Each hollow-shaft motor in a camera head needs a nut that holds its bearings on the shaft and carries the encoder's magnet ring. There are three motors in a head, so 36 nuts a year.

Heights run from the rear bearing's face towards the shaft's end:
- Shaft thread M24 x 1, from 1.5 to 9 mm, where the shaft ends.
- Bearing inner ring: 25 mm bore, 28.8 mm outside. Touch nothing else of the bearing.
- A spring washer with a 31.5 mm bore lies from 0 to 1 mm, and a fixed lip with a 33 mm bore from 1 to 2 mm.
- Magnet ring: 30 mm bore, 5 mm long, its lower face at 3 mm, bonded on.
- In the pan motor the arm and camera hang on this nut: 250 N, plus 100 N of bearing preload.
- It is tightened from the open end.

The nut turns inside fixed parts, so its profile follows their gaps. It is turned and tapped from 7075, with the spanner slot milled afterwards.

It is 9 mm long and ends flush with the shaft. The nose is 28.3 mm across, so it presses only on the inner ring. A cone then widens to a 31.9 mm shoulder, which stays about 0.5 mm clear of the fixed lip all round and gives the magnet ring its seat at 3 mm. Above it, a 29.94 mm spigot centres the ring with 0.06 mm for adhesive.

About 7.5 mm of thread engages. Taking half of that length as metal, the shear area is π x 23 x 3.75 = 271 mm², so 350 N gives 1.3 MPa. Aluminium is ample. The nut goes on with medium thread locker, as the camera would drop if it unscrewed.

A slot 3 mm wide and 1.5 mm deep across the end takes a pin spanner, because no flats would fit inside the magnet ring.

The part in build123d (millimetres):

```python
"""Shaft nut. z runs from the motor's output face, so the rear bearing's face is at 39."""

from build123d import *

SLIP, LEAD_IN = 0.06, 0.5
MOTOR_REAR = 41
ROTOR_BORE = 30
HEAD_BEARING, HEAD_BEARING_Z = (25, 37, 7), (2, 32)  # 6805
SHAFT_END = 48
SHAFT_THREAD = 24
CUT = Mode.SUBTRACT


def outline(*corners, mode=Mode.ADD):
    """A polygon in the open sketch; a corner (x, y, r) is rounded."""
    if sum(a[0] * b[1] - a[1] * b[0] for a, b in zip(corners, corners[1:] + corners[:1])) < 0:
        corners = corners[::-1]
    face = Face(Wire.make_polygon([c[:2] for c in corners]))
    for x, y, r in (c for c in corners if len(c) == 3):
        face = face.fillet_2d(r, [face.vertices().sort_by_distance((x, y, 0))[0]])
    add(face, mode=mode)


def pad(places, size, height, r=0, mode=Mode.ADD):
    """A rectangle with round corners, extruded from each place."""
    with BuildSketch(*map(Plane, places), mode=Mode.PRIVATE) as shape:
        RectangleRounded(*size[:2], r) if r else Rectangle(*size[:2])
    extrude(shape.sketch, height, mode=mode)


def pocket(places, size, depth, r=0):
    pad(places, size, -depth, r, CUT)


def turned(*corners, on=Plane.XZ, mode=Mode.ADD):
    """Revolves corners (radius, height)."""
    with BuildSketch(on, mode=Mode.PRIVATE) as half:
        outline(*corners)
    revolve(half.sketch.faces(), Axis(on.origin, on.y_dir), mode=mode)


bore, r, z0 = SHAFT_THREAD / 2, (ROTOR_BORE - SLIP) / 2, HEAD_BEARING_Z[1] + HEAD_BEARING[2]
with BuildPart() as nut:
    turned((bore, z0), (r - 0.8, z0), (r + 1, z0 + 1.8), (r + 1, MOTOR_REAR + 1), (r, MOTOR_REAR + 1), (r, SHAFT_END - LEAD_IN), (r - LEAD_IN, SHAFT_END), (bore, SHAFT_END))
    pocket([Pos(0, 0, SHAFT_END)], (2 * ROTOR_BORE, 3), 1.5)  # for the spanner

result = nut.part
```
